- Carries a robot's wheel and passes the drive's torque to it.
- Datum: the kingpin axis, measured along the wheel axis, outboard positive; mm.
- Bearings: two 6004 (20 × 42 × 12), at −12 to 0 and 14 to 26, with a spacer between. A KM4 nut (M20 × 1) bears at −12.
- Lip seal for a 25 shaft, from 26 to 33.
- Rim: seats at 42; bore 22, 8 deep; five 6.6 holes on a 34 circle.
- Drive shaft: 12 across, ends at 8. Its key is 4 wide, reaches 7.5 from the axis and runs from −17 to 6.
- A rubber plug for a 17 bore, 12 long, closes the outboard end.
- Nothing may reach inboard of −21.
- Loads: 35 N m of torque; 441 N on the wheel at 55, with 353 N sideways at the ground, 150 below.
- Wet and gritty; 800 a year.

The key settles the material. At 35 N m it presses with 35 / 0.006 = 5.8 kN on a flank of 23 × 1.5 mm, about 170 MPa, again and again in both directions. Aluminium would wear there. Heat-treated 42CrMo4 doesn't, and it gives the seal a hard track.

Everything lies on one axis, so the hub is turned from bar: thread, 20 mm bearing seats, a shoulder at 26, the 25 mm seal track, a 50 mm flange 8 thick, and a spigot 0.06 under the rim's bore. The flange is tapped M6 for the wheel.

At the shoulder, 353 × 150 + 441 × 29 = 66 N m bends a 20 mm section with a 12 mm bore: about 96 MPa before the keyway is counted. The thinnest wall, about 1.1 mm, lies between the keyway's corners and the thread relief.

The keyway runs right through so that it can be broached. That opens a path for water behind the seal, which the plug in the 17 mm mouth shuts.

The part in CadQuery (millimetres):

```python
"""Hub."""

import cadquery as cq

TRACK = 440
KINGPIN_Y = 165
WHEEL_OFFSET = TRACK / 2 - KINGPIN_Y
SPOKES = 5
RIM_PAD = -13
WHEEL_PCD, WHEEL_SPIGOT = 34, 22
HUB_BEARINGS = (-12, 14)
HUB_SEAL_Z = 26
HUB_FLANGE = (34, WHEEL_OFFSET + RIM_PAD)
HUB_END, HUB_MOUTH_R = HUB_FLANGE[1] + 7, 8.5
HUB_KEYWAY = (4, 7.8)


def nut_end(z):
    """An M20 x 1 thread for a KM4 nut that bears at z, and its relief."""
    return [(9.2, z - 7), (10, z - 6.2), (10, z), (9.2, z), (9.2, z + 2), (10, z + 2)]


HUB = [(6.5, HUB_BEARINGS[0] - 7), *nut_end(HUB_BEARINGS[0]), (10, HUB_SEAL_Z), (12, HUB_SEAL_Z), (12.5, HUB_SEAL_Z + 1), (12.5, HUB_FLANGE[0]), (25, HUB_FLANGE[0]),
       (25, HUB_FLANGE[1]), (WHEEL_SPIGOT / 2 - 0.03, HUB_FLANGE[1]), (WHEEL_SPIGOT / 2 - 0.03, HUB_FLANGE[1] + 6), (WHEEL_SPIGOT / 2 - 1, HUB_END),
       (HUB_MOUTH_R, HUB_END), (HUB_MOUTH_R, HUB_FLANGE[0]), (6, HUB_FLANGE[0] - 2), (6, HUB_BEARINGS[0] - 6.5)]

hub = cq.Workplane("XZ").polyline(HUB).close().revolve(360, (0, 0, 0), (0, 1, 0))

keyway = cq.Workplane("XY").box(HUB_KEYWAY[1], HUB_KEYWAY[0], 100, centered=(False, True, True))

wheel_holes = (
    cq.Workplane("XY", origin=(0, 0, HUB_FLANGE[0]))
    .polarArray(WHEEL_PCD / 2, 90, 360, SPOKES)
    .circle(6 / 2)
    .extrude(HUB_FLANGE[1] - HUB_FLANGE[0])
)

result = hub.cut(keyway).cut(wheel_holes)
```
